- Purpose: holds one long side of a window pane in its wooden sash, from the weather side.
- Measure from the stile's inner face and the sash's weather face. The opening between the rails is 1004 mm high.
- The pane's front face is 24 mm back, with 2 mm of silicone before it. Another 1 mm of silicone lies between stile and bead.
- The stile's front edge is rounded to 3 mm. The sight line is 18 mm from the stile.
- Beads already fixed along top and bottom rail stand on 1 mm of silicone. They start 3 mm back, are 11.9 mm high in front and 17 mm at the back, 19 mm deep, and fall 15 degrees outward.
- Outward wind on the pane loads this piece with about 160 N.
- Rain must run off, and the piece must come away with hand tools when glass is replaced.
- 1200 a year.

The beads on the rails slope 15 degrees away from the glass, so this one takes the same bevel to match.

- **Section:** 19 mm deep, which fills the space from the stile's rounded edge to the silicone. It is 17 mm high at the glass, so with its bedding it ends on the 18 mm sight line, and 12 mm in front. The front edge is eased.
- **Ends:** sawn at 15 degrees, to lie against the bevel of the rail beads. The length is 978 mm at the front, with 0.1 mm of play at each end.
- **Nail holes:** seven, 150 mm apart, so each nail sees about 23 N on average from the wind even without the silicone. They are drilled at 1.4 mm, square to the bevel, so the hammer leans away from the glass. Smooth nails let the bead be prised off.

It is cut from bevelled pine strip; one strip section also serves the rail beads.

CAD program (OpenSCAD, mm):

```openscad
/*
Side bead, lying along x from its middle.

y = 0 is its front, 3 mm behind the sash's weather face; z = 0 is its nailed side, 1 mm off the stile's inner face.
*/

$fn = 96;

HEIGHT = 1200;
HEAD_FACE = 35;
SILL_FACE = 43;
GAP = 4;
SILL_GAP = 10;
SASH_T = 45;
SASH_FACE = 52;
LIP_W = 18;  // the lip behind the pane
LIP_T = 15;
GLUE = 0.1;
// the beads stand back from the face, and fall so many degrees away from the glass
BEAD_IN = 3;
BEAD_FALL = 15;
BEAD_EASE = 1.5;
SIDE_BRADS = [-450 : 150 : 450];
GLASS_T = 4;
SEAL_T = 2;
BED = 1;
BRAD_PILOT = 1.4;
SASH_H = HEIGHT - HEAD_FACE - GAP - SILL_GAP - SILL_FACE;
GLASS_REBATE = SASH_T - LIP_T;
LIGHT_H = SASH_H - 2 * SASH_FACE;
GLASS_Y = GLASS_REBATE - SEAL_T - GLASS_T / 2;
BEAD_W = GLASS_Y - GLASS_T / 2 - SEAL_T - BEAD_IN;
BEAD_H = LIP_W - BED;
eps = 0.01;

function rise(y, angle) = y * tan(angle);

BEAD_FRONT = BEAD_H - rise(BEAD_W, BEAD_FALL);
SIDE_BEAD_L = LIGHT_H - 2 * (BED + BEAD_FRONT + GLUE);

module bead_plane() {  // square to the bevel, so that the hammer leans away from the glass
    translate([0, BEAD_W / 2, (BEAD_FRONT + BEAD_H) / 2])
        rotate([BEAD_FALL, 0, 0])
            children();
}

module bead_outline() {
    polygon([
        [0, 0],
        [BEAD_W, 0],
        [BEAD_W, BEAD_H],
        [BEAD_EASE, BEAD_FRONT + rise(BEAD_EASE, BEAD_FALL)],
        [0, BEAD_FRONT - BEAD_EASE]
    ]);
}

length = SIDE_BEAD_L;
brads = SIDE_BRADS;
scribe = BEAD_FALL;

module plan() {
    front = length / 2 + rise(eps, scribe);
    back = length / 2 - rise(BEAD_W + eps, scribe);
    translate([0, 0, -eps])
        linear_extrude(BEAD_H + 2 * eps)
            polygon([
                [-front, -eps],
                [front, -eps],
                [back, BEAD_W + eps],
                [-back, BEAD_W + eps]
            ]);
}

module wood() {
    intersection() {
        rotate([90, 0, 90])
            linear_extrude(length + 2 * eps, center = true)
                bead_outline();
        plan();
    }
}

module pilots() {
    bead_plane()
        for (x = brads)
            translate([x, 0, 0])
                cylinder(h = 4 * BEAD_H, d = BRAD_PILOT, center = true);
}

difference() {
    wood();
    pilots();
}
```
